A brass gas manifold has an open slot in its top face, which must be closed and yet stay open to cleaning.

Datum: middle of the slot, on the manifold's top; x forward, y left, in mm.

- The slot is 19.2 long across the fish and 5 wide, with round ends. It holds CO2 at 2.9 bar.
- A nitrile gasket, 1 thick, lies between and is pressed by 15 per cent.
- Three M2.5 threads are ready in the manifold, at (6.3, 7), (6.3, −7) and (−7, 0), for button-head screws.
- The top face is 24 wide and runs from x −16 to x 10. Nothing may overhang its sides, since the hull's wall is close.
- The air around it can be damp.
- Make three a year.

The gas lifts the cover with 91 mm² × 0.29 MPa = 26 N. The single rear screw takes 26 N × 6.3 / 13.3 = 12 N of it, and each front one 7 N. The gasket's even pressure asks more of it than the gas does, so it has to be stiff and flat. I use 1.9 mm stainless sheet, which also stands damp air without a coating.

It is a flat plate, laser cut with its three 2.8 mm holes in one go, then tumbled so that no burr cuts the gasket.

The outline follows the screws. It is 22.6 mm wide over the slot and the front pair, which leaves 0.7 mm to each side of the manifold's top. Toward the single rear screw it narrows to a blunt nose, since there is nothing to seal beside it. The corners are rounded to 2 mm. The gasket can be cut to the same outline.

The part in CadQuery (millimetres):

```python
"""Manifold cover. The middle of the manifold's slot is at x = 46, y = 0 here; z = 0 is the cover's underside, which lies on the gasket."""

import cadquery as cq

M25_CLEAR = 2.8
MANIFOLD_X = (30, 56)
COVER_SCREWS = [(52.3, 7), (52.3, -7), (39, 0)]
COVER_X = (35, MANIFOLD_X[1])
COVER_HALF = 11.3
COVER_THICK = 1.9

rear, front = COVER_X
side = [(front, COVER_HALF), (rear + 6, COVER_HALF), (rear, COVER_HALF - 7)]

cover = (
    cq.Workplane("XY")
    .polyline(side + [(x, -y) for x, y in side[::-1]])
    .close()
    .extrude(COVER_THICK)
    .edges("|Z")
    .fillet(2)
)
screw_holes = (
    cq.Workplane("XY")
    .pushPoints(COVER_SCREWS)
    .circle(M25_CLEAR / 2)
    .extrude(COVER_THICK)
)

result = cover.cut(screw_holes)
```
